The floor of a drone's slide-in battery pack also has to lock the pack in the aircraft and release it to one fingertip. Heights are from the ground under the aircraft's feet, x forward. The pack's case is 28 mm wide from x -44.8 to 30.5, with its lower rim at z 22.5 and a 14.4 mm opening in its tail wall. The pack slides forward over a sill whose top is at z 21.5, between x -42.8 and -41.7; a 15 mm wide scoop in the middle of the sill admits a finger. A circuit board, 0.8 mm thick, has its underside at z 24.7, its front edge at x 29.2 and 1.4 mm holes at (12.8, ±10.8). The cell above starts at z 25.3. The case's nose is notched for sockets at y -6.5 and 4 and a lamp at 10.6. Hard landings pull with 1 N; 200,000 a year.

A latch cut from the floor itself needs no spring and no assembly, so base and latch are one ABS moulding. The plate is 1.0 mm thick.

Two 1 mm slits free a tongue 23 mm wide and 1.3 mm thick. Two barbs, 1 mm deep, drop behind the sill on either side of the scoop. Their steep faces hold the pack against the 1 N pull, and their long slopes let it slide in. At the finger pad the tongue has a rate of 3 x 2,200 x 4.2 / 17.7³ = 5 N/mm. The barbs lie nearer its root, so lifting them 1 mm takes about 6 N. The stress at its root is about 17 MPa. The pad reaches 3.5 mm down, where a fingertip can lift and pull it.

Two posts with 1.3 mm pegs locate the circuit board, and a block at the nose carries its front edge. Further blocks close the case's notches from below, and lips locate the case. The leading edge is chamfered 0.7 mm to ride on to the sill.

The model, in FreeCAD:

```python
"""Battery base."""

import math
import FreeCAD as App
import Part
from FreeCAD import Vector

WALL = 1.1
DRAFT = 1.0
SHUT_DRAFT = 3                              # edges of windows at which the mould's halves shut on each other
TAIL_FOOT = (-41.4, 12.5)
BELLY_SEAM = 21.5
PACK_X, PACK_HALF, PACK_Z, PACK_WALL = (-44.8, 30.5), 14, (BELLY_SEAM, 33.3), 1.0
PACK_LEAD_IN = 0.7
LATCH_W, LATCH_NECK, LATCH_T, LATCH_SLIT, LATCH_ROOT = 23, 13.6, 1.3, 1.0, -26
LATCH_PAD = (8.8, 3.5)
LATCH_BARB = 1.0
SCOOP_W = 15
PACK_BOARD_X = (11.2, 29.2)
PACK_BOARD_Z = 24.7
PACK_BOARD_T = 0.8
USB_Y = -6.5
LAMP_Y = 10.6
CONTACT_Y = 4
CONTACT_W = 8
PACK_POST_HOLE_D = 1.4


def tan(degrees):
    return math.tan(math.radians(degrees))


def both_sides(half):
    return half + [(x, -y, r) for x, y, r in reversed(half) if y]


def oblong(x0, x1, y0, y1, r=0):
    return [(x1, y0, r), (x1, y1, r), (x0, y1, r), (x0, y0, r)]


def outline(corners, z=0, inset=0):
    """A closed wire through corners (x, y, radius), moved inward by inset."""
    spots = [Vector(x, y, z) for x, y, r in corners]
    hand = math.copysign(1, sum(a.cross(b).z for a, b in zip(spots, spots[1:] + spots[:1])))
    bends = []
    for k, corner in enumerate(corners):
        come = (spots[k] - spots[k - 1]).normalize()
        go = (spots[(k + 1) % len(spots)] - spots[k]).normalize()
        turn = math.atan2(come.cross(go).z, come.dot(go))
        left = Vector(0, 0, 1).cross(come + go).normalize()
        tip = spots[k] + left * (hand * inset / math.cos(turn / 2))
        r = max(corner[2] - inset * hand * math.copysign(1, turn), 0.2) if corner[2] else 0
        run = r * math.tan(abs(turn) / 2)
        bends.append((tip - come * run, tip + left * math.copysign(r / math.cos(turn / 2) - r, turn), tip + go * run, r))
    edges = []
    for (start, middle, end, r), following in zip(bends, bends[1:] + bends[:1]):
        if r:
            edges.append(Part.Arc(start, middle, end).toShape())
        if (following[0] - end).Length > 1e-6:
            edges.append(Part.makeLine(end, following[0]))
    return Part.Wire(edges)


def tapered(corners, z0, z1, draft=DRAFT):
    """A drafted extrusion that has its outline at z0 and narrows toward z1."""
    if not draft:
        return Part.Face(outline(corners, z0)).extrude(Vector(0, 0, z1 - z0))
    return Part.makeLoft([outline(corners, z, abs(z - z0) * tan(draft)) for z in sorted((z0, z1))], True, True)


def pin(at, d, z0, z1, draft=0.6):
    """A round boss or core pin, d across at z0, that narrows toward z1."""
    place = Vector(at[0], at[1], z0)
    height = z1 - z0
    if draft:
        return Part.makeCone(d / 2, d / 2 - height * tan(draft), height, place)
    return Part.makeCylinder(d / 2, height, place)


def across(profile, y=(-60, 60)):
    """A side profile (x, z), extruded across the body."""
    points = [Vector(x, y[0], z) for x, z in profile]
    return Part.Face(Part.makePolygon(points + points[:1])).extrude(Vector(0, y[1] - y[0], 0))


BELLY_TAIL_X = TAIL_FOOT[0] - 1.4           # rear face of the sill, at its top
PACK_SEAM = PACK_Z[0] + PACK_WALL + 0.0
PACK_PLAN = oblong(*PACK_X, -PACK_HALF, PACK_HALF, 1.5)
PACK_BOARD_TOP = PACK_BOARD_Z + PACK_BOARD_T
PACK_POSTS = [(PACK_BOARD_X[0] + 1.6, y) for y in (-10.8, 10.8)]
PACK_NOTCHES = [(USB_Y, 8.4, 3.2), (CONTACT_Y, CONTACT_W + 0.3, 4.7), (LAMP_Y, 1.8, 1.6)]     # Micro USB socket, discharge socket, charge lamp: y, width, height over the board


def latch_plan():
    """Only its neck passes under the case's end wall."""
    end = PACK_X[0] + PACK_WALL + 0.4
    return both_sides([(LATCH_ROOT, LATCH_W / 2, 0), (end, LATCH_W / 2, 0.5), (end, LATCH_NECK / 2, 0), (PACK_X[0], LATCH_NECK / 2, 0)])


catch, floor = BELLY_TAIL_X + WALL + 0.25, PACK_Z[0]
base = tapered(PACK_PLAN, PACK_SEAM, floor, 3)
base = base.cut(across([(PACK_X[1] - PACK_LEAD_IN - 1, floor - 1), (PACK_X[1] + 1, floor - 1), (PACK_X[1] + 1, floor + PACK_LEAD_IN + 1)]))

# The latch: a thicker tongue between two slits, with a barb on each side of the belly's scoop, and ridges and a pad for the finger
base = base.cut(tapered(oblong(PACK_X[0] - 1, LATCH_ROOT, -LATCH_W / 2 - LATCH_SLIT, LATCH_W / 2 + LATCH_SLIT), floor - 1, PACK_SEAM + 1, 0))
parts = [
    tapered(latch_plan(), floor, floor + LATCH_T, 0),
    across([(LATCH_ROOT, floor + LATCH_T), (LATCH_ROOT, PACK_SEAM), (LATCH_ROOT + 3, PACK_SEAM)], y=(-LATCH_W / 2, LATCH_W / 2)),
]
for side in (1, -1):
    parts.append(across([(catch, floor), (catch + 0.05, floor - LATCH_BARB), (catch + 0.7, floor - LATCH_BARB), (catch + 3.5, floor)],
                        y=sorted((side * (SCOOP_W / 2 + WALL + 0.5), side * LATCH_W / 2))))
width, height = LATCH_PAD
parts.append(tapered(oblong(PACK_X[0] + 0.1, BELLY_TAIL_X - 0.3, -width / 2, width / 2, 0.4), floor, floor - height, 3))
for x in (catch, catch + 2):
    parts.append(tapered(oblong(x - 0.5, x + 0.5, -width / 2, width / 2), floor, floor - 0.3, 30))

for y in (-12.3, 12.3):             # lips that locate the case
    for x0, x1 in ((LATCH_ROOT + 1, LATCH_ROOT + 6), (PACK_X[1] - 9, PACK_X[1] - 2)):
        parts.append(tapered(oblong(x0, x1, y - 0.55, y + 0.55), PACK_SEAM, PACK_SEAM + 1, 3))
for (y, w, h), depth in zip(PACK_NOTCHES, (1.2, 2, 1.2)):       # these close the notches from below; the second carries the board's edge
    half = w / 2 - 0.1 + (h + PACK_BOARD_T) * tan(SHUT_DRAFT)
    parts.append(tapered(oblong(PACK_X[1] - depth, PACK_X[1] - 0.1, y - half, y + half), PACK_SEAM, PACK_BOARD_Z))
for at in PACK_POSTS:
    parts.append(pin(at, 2.6, PACK_SEAM, PACK_BOARD_Z))
    parts.append(pin(at, PACK_POST_HOLE_D - 0.1, PACK_BOARD_Z, PACK_BOARD_TOP + 0.6, 0))

result = base.multiFuse(parts).removeSplitter()
Part.show(result)
```
